Upper floor of a serving robot's chassis: it carries the mast and the electronics. Origin at the robot's centre, x across, y rearward, in mm.
- Stands on four posts at (±112, -82) and (±112, 100), M6; nothing may project above it there.
- Ties four rods with M6 ends at (±141, ±44). They are located at their feet and must not be forced.
- Mast foot on top, 112 across, at (0, -26): four M8 threads on a 90 circle, at 45°. It brings 55 N·m in any direction.
- M4 screws from above at (±32, 180), (±88, 180), (±124.5, 18) and (±124.5, -2).
- Two cable grommets for 25 mm holes at (±135, 132).
- Room: a circle of radius 235 about (0, -7). In front, a wall is lowered past it along lines from (0, -153), swept back 22.5° each side.
- 60 a year.

Everything here is a hole in a flat plate, so the deck is laser cut from 8 mm aluminium 6061, then drilled, countersunk and tapped.

The thickness gives the M4 threads two diameters of length and sinks the M6 heads at the posts flush. For strength I take a strip as wide as the mast foot, less two 9 mm bolt holes: 94 × 8² / 6 = 1,003 mm³. The mast stands 56 mm behind the front posts and 126 mm ahead of the rear ones, so fore and aft the rear side takes the larger share of the 55 N·m: 55 × 126 / 182 = 38 N·m. That gives 38 MPa, far below the 240 MPa at which 6061-T6 yields.

The rods get 8 mm holes for their M6 screws. Each top can settle up to 1 mm off before it is tightened, so the deck doesn't bend a rod.

The front corners are cut back to follow the swept wall, at least 5 mm clear of it. The rear corners are cut to stay inside the circle, and all corners are rounded to 15 mm.

The model, in OpenSCAD:

```openscad
// Deck.

$fn = 96;

SIDES = [1, -1];
DECK_T = 8;
DECK_HALF = [[110, -102], [166, -72], [166, 135], [112, 192]];
DECK_ROUND = 15;
ROD_X = 141;
ROD_Y = 44;
ROD_FLOAT = 8;
POST_X = 112;
POST_Y = [-82, 100];
MAST_Y = -26;
FOOT_CIRCLE = 90;
UNIT_X = 60;
UNIT_Y = 108;
UNIT_HOLES = [56, 144];
DECK_PORTS = [[135, 132], [-135, 132]];
PORT = 25;
RACK_Y = 32;
RACK_SCREW_X = 124.5;
RACK_SCREW_Y = [-14, -34];
CLEAR_6 = 6.6;
CLEAR_8 = 9;
HEAD_6 = 13.44;  // ISO10642, across
THREAD = 4;
eps = 0.01;

RODS = [for (side = SIDES, way = SIDES) [side * ROD_X, way * ROD_Y]];
POSTS = [for (side = SIDES, y = POST_Y) [side * POST_X, y]];
FOOT_HOLES = [for (k = [0:3]) FOOT_CIRCLE / 2 * [cos(45 + 90 * k), sin(45 + 90 * k)]];
UNIT_FIXINGS = [for (side = SIDES, a = SIDES)
    [side * UNIT_X + a * UNIT_HOLES[0] / 2, UNIT_Y + UNIT_HOLES[1] / 2]];
RACK_FEET = [for (side = SIDES, y = RACK_SCREW_Y) [side * RACK_SCREW_X, RACK_Y + y]];

module deck_outline() {
    difference() {
        offset(r = DECK_ROUND) offset(delta = -DECK_ROUND)
            polygon(concat(DECK_HALF, [for (i = [3:-1:0]) [-DECK_HALF[i][0], DECK_HALF[i][1]]]));
        for (p = DECK_PORTS) translate(p) circle(d = PORT);
        translate([0, MAST_Y])
            for (p = FOOT_HOLES) translate(p) circle(d = CLEAR_8);
    }
}

module hole(d) {
    translate([0, 0, -eps]) cylinder(d = d, h = DECK_T + 2 * eps);
}

module countersunk_hole(d, head) {
    sink = (head - d) / 2;
    hole(d);
    translate([0, 0, DECK_T - sink])
        cylinder(r1 = d / 2, r2 = head / 2 + eps, h = sink + eps);
}

module deck() {
    difference() {
        linear_extrude(DECK_T) deck_outline();
        for (p = RODS) translate(p) hole(ROD_FLOAT);
        for (p = POSTS) translate(p) countersunk_hole(CLEAR_6, HEAD_6);
        for (p = concat(UNIT_FIXINGS, RACK_FEET)) translate(p) hole(THREAD);
    }
}

deck();
```
